The user of a small chiller reads the coolant level at the front, in an upright gauge joined to the tank at its foot.

Requirements:
- Foot: a round seat 8.4 mm across and 10 mm deep. An O-ring of 7.5 × 1.5 mm sits in a groove 10.4 mm across, centred 6 mm above the seat's floor. A 5 mm passage leads on from that floor.
- Head: a soft vented plug, with a socket 8 mm across at its mouth and 7.7 mm at its stop. The stop is 168 mm above the seat's floor.
- It goes in from above through a 12 mm hole and must not cut the O-ring.
- Water-glycol from -15 to 35 °C, under its own head only.
- The level must stay readable for years.
- 2,000 needed yearly.

Clear plastic would scratch and may craze in glycol, so this is drawn borosilicate tube, which also takes the temperature swing. It is cut to 168 mm, the distance between the two stops.

At 8 mm outside it has 0.2 mm a side in the seat, and squeezes the 1.5 mm O-ring into a 1.2 mm gap, or 20 %. The foot is ground to a cone, 0.4 mm a side over 1.5 mm. That is about 15 degrees, and it spreads the ring instead of shaving it.

The 5 mm bore carries on the passage below and leaves a 1.5 mm wall. Water climbs up to 6 mm in a bore this narrow, so the gauge reads slightly high. For a filling mark that is acceptable.

The model, in build123d:

```python
"""Sight glass."""

from build123d import *

GLASS_D = 8
GLASS_L = 168
GLASS_BORE = 5
TUBE_LEAD = (0.4, 1.5)  # a side and long: 15 degrees where a tube enters its O-ring, ISO 3601-2


def lead_in(d):
    """The cone on the end of a tube, as (r, z) from its tip."""
    return [(d / 2 - TUBE_LEAD[0], 0), (d / 2, TUBE_LEAD[1])]


def turned(*outline):
    """An outline of (r, z), revolved about z."""
    with BuildPart() as body:
        with BuildSketch(Plane.XZ):
            with BuildLine():
                Polyline(*outline, close=True)
            make_face()
        revolve()
    return body.part


result = turned((GLASS_BORE / 2, 0), *lead_in(GLASS_D), (GLASS_D / 2, GLASS_L), (GLASS_BORE / 2, GLASS_L))
```
